- The fixed bearer of a swinging arm that presses a driven roller onto a soccer ball.
- Datum: the arm's pivot axis, at the end face of its bush, which rubs on this part. "Behind" is away from the ball.
- Pivot: shoulder screw, 6 mm shoulder, M5 thread 9.5 mm long.
- Above: a 3 mm plate, underside 20.2 mm over the axis, with 4.5 mm holes 12 and 56 mm behind it, 6 mm in from the bush's end face.
- End stop for the arm: a 4 x 12 mm dowel pin, 9.7 mm behind and 10.1 mm below the axis, standing 5 mm out.
- Spring post: M3 stud, 5 mm long, 57 mm behind and 3 mm above, pulled with up to 17 N.
- A panel stands 12.4 mm ahead of the axis.
- Knocks of 100 N push the roller down, 61 mm ahead of the axis.
- Five a year.

Pivot, pin and spring post all enter the same face, and the plate above needs threads in the top edge. A plain rectangular block does both, so I saw it from 40 x 12 mm aluminium flat bar and drill, ream and tap it. Only the two ends are cut.

It is 80 mm long, from 10 mm ahead of the axis, which clears the panel, to 70 mm behind, past the spring post. The 12 mm thickness takes the whole M5 thread and leaves 4 mm on either side of the M4 threads in the top edge. Those are 10 mm deep and end above the spring post's hole.

A knock loads the stop pin with 100 x 61 / 14 = 436 N. The pin sits 7 mm deep in a 3.98 mm reamed hole, a press fit, and bears on the aluminium with 436 / 28 = 16 MPa on average, some six times that at the hole's mouth. The pivot screw sees the hardest load, as it holds against knock and pin together: 314 N along and 302 + 100 = 402 N upright, or 510 N in all. Over the 7.1 mm of full thread beyond its neck that is 510 / (5 x 7.1) = 14 MPa on average.

The part in build123d (millimetres):

```python
"""Pivot block. The origin is the brief's datum; x points ahead, y up, and z out of the face that the bush rubs on."""

import math
from build123d import *

UP = (Align.CENTER, Align.CENTER, Align.MIN)


def polar(radius, angle):
    return radius * math.cos(math.radians(angle)), radius * math.sin(math.radians(angle))


BASE_Z = 67
BASE_T = 4
UPRIGHT_H = 135
BASE_TOP = BASE_Z + BASE_T
DECK_Z = BASE_TOP + UPRIGHT_H
DRIBBLER_Z = 234
ARM_L = 75
ARM_ANGLE = 40
ARM_RANGE = [-4, 16]  # low enough to press on the smallest size 5 ball
STOP_PIN_HOLE = 3.98
STOP_PIN_OUT = 14
PIVOT_Z = DRIBBLER_Z - polar(ARM_L, ARM_ANGLE)[1]
PIVOT_BLOCK_X, PIVOT_BLOCK_H, PIVOT_BLOCK_T, PIVOT_BLOCK_SCREWS, PIVOT_BLOCK_TAP = (-70, 10), 40, 12, (-56, -12), 10
PIVOT_BLOCK_TOP = round(DECK_Z - PIVOT_Z, 2)
ANCHOR_AT = (-57, 3)
STOP_PIN_AT = polar(STOP_PIN_OUT, ARM_ANGLE + 180 + sum(ARM_RANGE) / 2)

x0, x1 = PIVOT_BLOCK_X
with BuildPart() as block:
    with BuildSketch():
        with Locations(((x0 + x1) / 2, PIVOT_BLOCK_TOP - PIVOT_BLOCK_H / 2)):
            Rectangle(x1 - x0, PIVOT_BLOCK_H)
        for place, d in (((0, 0), 5), (STOP_PIN_AT, STOP_PIN_HOLE), (ANCHOR_AT, 3)):
            with Locations(place):
                Circle(d / 2, mode=Mode.SUBTRACT)
    extrude(amount=-PIVOT_BLOCK_T)
    with Locations(*[Pos(x, PIVOT_BLOCK_TOP, -PIVOT_BLOCK_T / 2) * Rot(90, 0, 0) for x in PIVOT_BLOCK_SCREWS]):
        Cylinder(4 / 2, PIVOT_BLOCK_TAP, align=UP, mode=Mode.SUBTRACT)  # M4

result = block.part
```
